The electronics case of a metal detector, about 0.2 kg, rides on a slanting 25 mm tube of phenolic laminate with a 2.4 mm wall. A second tube, of 20 mm, slides inside it under the clips with 0.2 mm of play, and must stay free. Two of these parts, 52 mm apart along the tube, hold it; that makes two a year. The case's flat back lies 17.5 mm from the tube's axis, and in each part an M4 screw from inside the case enters square to that back, 19 mm to one side of the axis, with 11 mm of thread. The case must stay where it is set when the arm is knocked, outdoors, without harm to the tube.

Each clip carries about 1 N, so grip and kindness to the thin tube decide the design. Acetal is softer than a metal clamp and does not rust.

The clip is a milled block, 35 × 50 mm and 12 mm long, with a 25 mm bore. Half its 35 mm width puts the flat side 17.5 mm from the axis, where the case's back rests. A 1.5 mm slit runs from the bore to one end, and an M4 screw across it, 18.5 mm from the axis, closes the bore on the tube. Tighten it only until the clip no longer slips by hand, then try the inner tube: a hard squeeze can take up its 0.2 mm of play and jam it.

At the other end an M4 hole, tapped right through, takes the case's screw. The two ends do separate jobs, so the case can come off without loosening the grip.

The wall beside the bore is 5 mm. Between the bore and the two screw holes, 3.75 and 4.5 mm remain.

The model, in OpenSCAD:

```openscad
// Case clip. Origin on the shaft's axis; the case is screwed to its -y face.

$fn = 96;

CLEAR_4 = 4.5;
SLIT = 1.5;
CLAMP_W = 35;
CLAMP_TOP = 25;
CLAMP_SCREW_Z = 18.5;
SHAFT_D = 25;
CLIP_L = 12;
CLIP_FOOT = 19;
eps = 0.01;

// A plain hole along y, from y = start to y = end, at height z.
module pin_cutter(d, start, end, z) {
    translate([0, start, z])
        rotate([-90, 0, 0])
            cylinder(d = d, h = end - start);
}

// A clamp screw's hole: clear from the head's face to the slit half way, tapped beyond.
module clamp_cutter(d, clear, w, z) {
    pin_cutter(clear, 0, w / 2 + eps, z);
    pin_cutter(d, -w / 2 - eps, w / 2, z);
}

module rounded_rectangle(w, h, r) {
    offset(r = r)
        square([w - 2 * r, h - 2 * r], center = true);
}

module clip() {
    difference() {
        rotate([90, 0, 90])
            linear_extrude(height = CLIP_L, center = true)
                difference() {
                    rounded_rectangle(CLAMP_W, 2 * CLAMP_TOP, 2);
                    circle(d = SHAFT_D);
                    translate([-SLIT / 2, 0])
                        square([SLIT, CLAMP_TOP + eps]);
                }
        clamp_cutter(4, CLEAR_4, CLAMP_W, CLAMP_SCREW_Z);
        pin_cutter(4, -CLAMP_W, CLAMP_W, -CLIP_FOOT);
    }
}

clip();
```
